The lifting disc of a shelf-carrying robot has a rubber face that wears and must be renewed on site. This part carries the rubber.

- Below: a flat steel disc, 610 mm across with a 194 mm opening, and six M5 threads on a 250 mm circle.
- The disc's own fixing screws, on a 366 mm circle, and its lifting-eye threads, on a 296 mm circle, must be covered in use and reachable in service.
- Above: a 3 mm rubber pad of the same outline, bonded on, with 12 mm holes over the M5 threads.
- Load: a 500 kg shelf, pressing down and turned with the disc.
- No more than 2 mm of height is left for it.
- Dusty warehouse; 300 a year.

The disc below supports the whole face, so this part only has to keep the rubber flat and hold it in place. Even 4.9 kN over 0.26 m² is just 0.02 MPa. A 1.21 mm steel sheet does that and leaves height in hand.

It is laser cut to the disc's outline, 610 over 194 mm. Six 5.5 mm holes take M5 screws, whose heads bear on the steel inside the pad's 12 mm holes and stay below the rubber.

There are no holes over the fixing screws or the lifting threads. Six screws lift sheet and pad off together and uncover them all, and a worn pad is exchanged as one flat piece. Powder coating protects the steel and gives the adhesive a sound surface.

CAD program (build123d, mm):

```python
"""Pad sheet."""

import math
from build123d import *

SHEET_1 = 1.21
DISC_D = 610
DISC_HOLE_D = 194
CENTRE_PCD = 250
CLEAR = {3: 3.4, 4: 4.5, 5: 5.5, 6: 6.6, 8: 9}


def polar(r, angle, z=0):
    return (r * math.cos(math.radians(angle)), r * math.sin(math.radians(angle)), z)


def circle(pcd, count, z=0, start=0):
    return [polar(pcd / 2, start + 360 * k / count, z) for k in range(count)]


PAD_SCREWS = circle(CENTRE_PCD, 6, start=20)
thick = SHEET_1
hole_d = CLEAR[5]

with BuildPart() as layer:
    with BuildSketch():
        Circle(DISC_D / 2)
        Circle(DISC_HOLE_D / 2, mode=Mode.SUBTRACT)
        with Locations(*PAD_SCREWS):
            Circle(hole_d / 2, mode=Mode.SUBTRACT)
    extrude(amount=thick)

result = layer.part
```
